A small motor drives each rotor of a toy quadcopter through this pinion, at 34,000 rpm. Heights are from the motor's end face. The motor's plain steel shaft is 1 mm across and ends at 4.8 mm; a collar round it, 2.6 mm across, reaches 0.5 mm.

The mating gear is acetal, with 50 teeth of module 0.3, 20 degrees, shifted by -0.25, at a centre distance of 9.3 mm. Its teeth lie between 2.3 and 4.5 mm and can rise by 0.3 mm as the rotor lifts. Torque reaches 2.1 mN m when the rotor is blocked. The pinion must hold on the shaft without glue, and 400,000 are wanted a year.

Centre distance and module leave 62 - 50 = 12 teeth. So few teeth have thin roots, and a shift of +0.25 thickens them. I mould the pinion in nylon, because it wears less against acetal than acetal does against itself. A blocked rotor puts 2.1/1.8 = 1.2 N on the teeth.

The grip on a plain shaft is the harder question. A round press bore would turn any error in size straight into hoop stress. I use a hexagon bore, 0.95 mm across flats, which grips the 1 mm shaft with six flats while the plastic yields into the corners. Over 0.9 mm of material remains between those corners and the tooth roots. A cone at one end leads the shaft in.

A tighter hexagon would leave the corners too small for that. At 0.9 mm across flats they would stand only 0.02 mm off the shaft and have room for 0.004 mm² of the 0.088 mm² of plastic that it displaces, so the ring would be stretched by over 5%, much as by a round bore of 0.945 mm. At 0.95 mm the shaft displaces 0.031 mm², and the corners have room for 0.028 mm². Each flat still bites 0.025 mm, and a blocked rotor asks all six for only 2.1/0.5 = 4.2 N of friction.

The pinion is 4 mm long. Pressed on flush with the shaft's end, it clears the motor's collar by 0.3 mm and still covers the gear's teeth when they rise.

The part in build123d (millimetres):

```python
"""Pinion. Z = 0 is its coned end, which faces the motor, 0.8 mm above the motor's end face."""

import functools
import math
from build123d import *

MODULE = 0.3
PINION_TEETH = 12
SHIFT = 0.25
BACKLASH = 0.1
MOTOR_SHAFT_D = 1
PINION_W = 4
FLATS_PRESS = 0.05


def turned(*profile):
    """A round body about Z from its half section (r, z)."""
    return Solid.revolve(Face(Wire.make_polygon([(r, 0, z) for r, z in profile])), 360, Axis.Z)


def toothed(teeth, shift):
    """Involute teeth, 20 degrees, with a tooth on +X."""
    angle = math.radians(20)
    pitch_r = MODULE * teeth / 2
    base_r, tip_r, root_r = pitch_r * math.cos(angle), pitch_r + MODULE * (0.9 + shift), pitch_r - MODULE * (1.3 - shift)
    half_at_pitch = (MODULE * (math.pi / 2 + 2 * shift * math.tan(angle)) - BACKLASH / 2) / (2 * pitch_r)

    def spot(r, k, hand):
        roll = math.acos(min(base_r / r, 1))
        turn = 2 * math.pi * k / teeth + hand * (half_at_pitch + math.tan(angle) - angle - math.tan(roll) + roll)
        return Vector(r * math.cos(turn), r * math.sin(turn))
    edges = []
    for k in range(teeth):
        radii = (root_r, (root_r + tip_r) / 2, tip_r)
        edges += [Edge.make_three_point_arc(*(spot(r, k, -1) for r in radii)), Edge.make_line(spot(tip_r, k, -1), spot(tip_r, k, 1)),
                  Edge.make_three_point_arc(*(spot(r, k, 1) for r in radii[::-1])), Edge.make_line(spot(root_r, k, 1), spot(root_r, k + 1, -1))]
    return Face(Wire(edges))


@functools.cache
def make_pinion():
    with BuildPart() as pinion:
        with BuildSketch():
            add(toothed(PINION_TEETH, SHIFT))
        extrude(amount=PINION_W)
        with BuildSketch():  # six flats grip the shaft and yield into the corners
            RegularPolygon((MOTOR_SHAFT_D - FLATS_PRESS) / 2, 6, major_radius=False)
        extrude(amount=PINION_W, mode=Mode.SUBTRACT)
        add(turned((0, 0), (MOTOR_SHAFT_D / 2 + 0.15, 0), (0, MOTOR_SHAFT_D)), mode=Mode.SUBTRACT)
    return pinion.part


result = make_pinion()
```
